- In a robot's hollow wrist, this gear turns the middle section about an oblique joint. Peak torque 120 Nm, reversing, in grease.
- Datum: the point where the joint's axis crosses the driving pinion's axis, at 35°. Distances run along the joint's axis toward the pinion.
- Pinion: straight bevel, 47 teeth, module 2.5 at the heel, pressure angle 20°, stub teeth (addendum 0.8 module, dedendum 1.05 module), 8 mm face, pitch cone 43.4°. The wheel must turn 1.43 times slower.
- The middle section ends in a flat aluminium face at 5 mm, between 126 and 160 mm in diameter, which may be tapped.
- Two bearing rings end at 7 mm and must be held endwise: one of 126 mm outside diameter, the other of 160 mm bore.
- Another gear turns inside, 129.1 mm in diameter, from 9.3 to 16.3 mm. Its hub tapers from 121 mm there to 115 mm at 7.3 mm.
- Room outside: 171 mm in diameter, to 21 mm.
- 300 a year.

The ratio asks for 47·1.43 = 67 teeth. An ordinary outside pair at 35° would have a pinion cone of 14°, with its teeth 58.75/sin 14.3° = 238 mm from the crossing point. That is far outside the room. So the wheel is concave: its pitch cone is 43.4 + 35 = 78.4°, with the teeth inside, and it lies within 20 mm of the datum.

The same ring retains both bearings. A raised land, 126.04 to 159.96 mm, fits between their rings and centres the wheel. It stops 0.05 mm short of the aluminium, so the shoulders beside it nip the bearings first.

Twelve M3 screws on a 143 mm circle each carry 120/0.0715/12 = 140 N, which friction holds at about 930 N of clamping.

The blank is turned from 42CrMo4 and the concave teeth are milled, since a hob can't cut tapering spaces. Sharp corners in the roots would start cracks under reversing load, so they are rounded to 1 mm. The two radii take 1.4 mm of a root that is 1.8 mm wide at its narrow end. Teeth are hardened and the pilots ground.

The part in build123d (millimetres):

```python
"""Bend wheel. The origin is the brief's datum; Z points away from the pinion, so the brief's distances are negative here."""

import math
from collections import namedtuple
from build123d import *
from build123d.topology import SkipClean

OBLIQUE = 35  # lean of the two middle wrist joints
PITCH = {3: 0.5, 4: 0.7, 5: 0.8, 6: 1, 8: 1.25, 10: 1.5, 12: 1.75, 16: 2}
CLEAR = {3: 3.4, 4: 4.5, 5: 5.5, 6: 6.6, 8: 9, 10: 11, 12: 13.5, 16: 17.5}
SEAT = {3: 6, 4: 8, 5: 10, 6: 11, 8: 15, 10: 18, 12: 20, 16: 26}


def sin(degrees):
    return math.sin(math.radians(degrees))


def cos(degrees):
    return math.cos(math.radians(degrees))


def frame(origin, z, x):
    return Plane(origin, x_dir=x, z_dir=z).location


HERE = Location()
OVER = Rot(180, 0, 0)
SIDE = frame((0, 0, 0), (0, -1, 0), (1, 0, 0))  # sketches in X and Z, grows toward -Y


def up(z):
    return Pos(0, 0, z)


def polar(r, angle):
    return r * cos(angle), r * sin(angle)


def spots(points, z=0, at=HERE, flip=False):
    """Seats of screws; their Z points from the work toward the head."""
    return [at * Pos(x, y, z) * (OVER if flip else HERE) for x, y in points]


def circle(r, count, start=0):
    return [polar(r, start + 360 * k / count) for k in range(count)]


def outline(points):
    """A closed wire through (x, y); a third number rounds that corner, starting so far before it, or chamfers it if negative."""
    ends = []
    for before, here, after in zip([points[-1], *points], points, [*points[1:], points[0]]):
        p, back = Vector(*here[:2]), here[2] if len(here) > 2 else 0
        a, b = ((Vector(*q[:2]) - p).normalized() for q in (before, after))
        ends.append((p + a * abs(back), -a, p + b * abs(back), back))
    edges = []
    for (start, heading, end, back), following in zip(ends, [*ends[1:], ends[0]]):
        if back:
            edges.append(Edge.make_tangent_arc(start, heading, end) if back > 0 else Edge.make_line(start, end))
        if (following[0] - end).length > 1e-6:
            edges.append(Edge.make_line(end, following[0]))
    return Wire(edges)


def rod(r, z0, z1, at=HERE):
    return Solid.make_cylinder(r, abs(z1 - z0)).moved(at * up(min(z0, z1)))


def turned(profile, at=HERE):
    """Revolves a closed profile of (radius, z) about Z."""
    return Solid.revolve(Face(outline(profile)).moved(SIDE), 360, Axis.Z).moved(at)


Hole = namedtuple("Hole", "at d depth kind")  # drill, ream, thread (through), tap (blind), mark (blind), port (for grease), seat or sink (for a head)


def holes(places, d, depth, kind="drill", below=0):
    return [Hole(p * up(-below), d, depth, kind) for p in places]


def cleared(places, m, grip, sunk=0):
    """Clearance holes under screw heads, with a counterbore so deep above them."""
    return holes(places, CLEAR[m], grip) + (holes(places, SEAT[m], sunk, "seat") if sunk else [])


PORT_PITCH = 1
PORT_THREAD = 12


def drill(table):
    """Cuts a table of holes from the piece that is being built."""
    for kinds in (("seat", "sink"), ("drill", "ream", "thread", "tap", "mark", "port")):
        tools = []
        for at, d, depth, kind in (h for h in table if h.kind in kinds):
            if kind == "seat":
                tools.append(rod(d / 2, 0, depth + 1, at))
            elif kind == "sink":
                tools.append(turned([(0, -d / 2), (d / 2 + 1, 1), (0, 1)], at))
            elif kind == "tap":
                core, end = (d - PITCH[d]) / 2, -depth - 2 * PITCH[d]
                tools.append(turned([(0, 0.5), (0, end), (core, end), (core, -depth), (d / 2, -depth), (d / 2, 0.5)], at))
            elif kind == "port":
                core = (d - PORT_PITCH) / 2
                tools.append(turned([(0, 3), (0, -depth), (core, -depth), (core, -PORT_THREAD), (d / 2, -PORT_THREAD), (d / 2, 3)], at))
            else:
                tools.append(rod(d / 2, 0.5, -depth - 0.5, at))
        if tools:
            add(tools, mode=Mode.SUBTRACT)


def lathed(profile, table=()):
    """A turned piece with its holes."""
    with BuildPart() as piece:
        with BuildSketch(Plane.XZ):
            add(Face(outline(profile)))
        revolve(axis=Axis.Z)
        drill(table)
    return piece.part


PRESSURE_ANGLE = 20


def involute(base, r):
    angle = math.acos(min(1, base / r))
    return math.tan(angle) - angle


Bevel = namedtuple("Bevel", "teeth cone apex face concave phase runout runin", defaults=(2,))
BEVEL_MODULE, BEVEL_ADDENDUM, BEVEL_DEDENDUM, BEVEL_BACKLASH = 2.5, 0.8, 1.05, 0.06
BEVEL_ROOT = 1  # radius in the corners of the roots


def cone_distance(gear):
    return BEVEL_MODULE * gear.teeth / 2 / sin(gear.cone)


def on_cone(gear, height, inward=0):
    """(radius, z) so many modules above the pitch cone, at the heel or so far inward from it."""
    length, h = cone_distance(gear), height * BEVEL_MODULE * (-1 if gear.concave else 1)
    share = 1 - inward / length
    return share * (length * sin(gear.cone) + h * cos(gear.cone)), gear.apex + share * (h * sin(gear.cone) - length * cos(gear.cone))


def heel(gear):
    return on_cone(gear, BEVEL_ADDENDUM)


def toe(gear):
    return on_cone(gear, BEVEL_ADDENDUM, gear.face)


def bevel_section(gear):
    """Corners of a tooth space at the heel, about +X."""
    m, way = BEVEL_MODULE, -1 if gear.concave else 1
    pitch = m * gear.teeth / 2 / cos(gear.cone)
    base, flank = pitch * cos(PRESSURE_ANGLE), []
    for height in (-BEVEL_DEDENDUM, -0.7, -0.35, 0, 0.45, BEVEL_ADDENDUM + 0.2):
        r = pitch + way * height * m
        angle = (math.pi * m / 4 + BEVEL_BACKLASH / 2) / pitch + way * (involute(base, r) - involute(base, pitch))
        x, z = on_cone(gear, way * (r * math.cos(angle) - pitch) / m)
        flank.append(Vector(x, r * math.sin(angle), z))
    return [*[Vector(p.X, -p.Y, p.Z) for p in reversed(flank)], *flank]


def bevel_span(gear):
    """From where to where the spaces run, in cone distances."""
    return 1 - (gear.face + gear.runin) / cone_distance(gear), 1 + gear.runout / cone_distance(gear)


NIP = 0.05  # each retainer bears on its bearing's ring, and stops so far short of the face that it is screwed to; flange sealant fills that gap
BACK = -7


def pair(small, large):
    return math.degrees(math.atan2(sin(OBLIQUE), large / small - cos(OBLIQUE)))


BEND_WHEEL = Bevel(67, pair(47, 67) + OBLIQUE, 0, 8, True, 0, 3)
SPIGOT_SCREWS = spots(circle(71.5, 12, 15), -12, flip=True)
CLAMP_BACK = [(60.5, BACK - 1.7), (60.5, BACK), (63.02, BACK), (63.02, BACK + 2 - NIP), (79.98, BACK + 2 - NIP), (79.98, BACK), (82.5, BACK), (82.5, BACK - 1)]
CLAMP_FRONT = [(65.5, -12), (65.5, BACK - 1.7)]
BEND_WHEEL_PROFILE = [*CLAMP_BACK, (heel(BEND_WHEEL)[0], BACK - 1), heel(BEND_WHEEL), toe(BEND_WHEEL), (toe(BEND_WHEEL)[0], -12), *CLAMP_FRONT]
SPIGOT_HOLES = cleared(SPIGOT_SCREWS, 3, 7)
profile = BEND_WHEEL_PROFILE
gear = BEND_WHEEL
table = SPIGOT_HOLES

apex = Vector(0, 0, gear.apex)
inner, outer = ([apex + (p - apex) * share for p in bevel_section(gear)] for share in bevel_span(gear))
sides = [[inner[k - 1], inner[k], outer[k], outer[k - 1]] for k in range(len(inner))]
gap = Solid(Shell([Face(Wire.make_polygon(points)) for points in (inner, outer, *sides)]))
gap = gap.fillet(BEVEL_ROOT, gap.edges().filter_by(lambda edge: edge.length > gear.face).sort_by(Axis.Z)[-2:])  # of the edges along the tooth, the root's two lie highest
with BuildPart() as wheel, SkipClean():
    add(lathed(profile, table).cut(*[gap.moved(Rot(0, 0, 360 * (k + gear.phase) / gear.teeth)) for k in range(gear.teeth)]), clean=False)

result = wheel.part
```
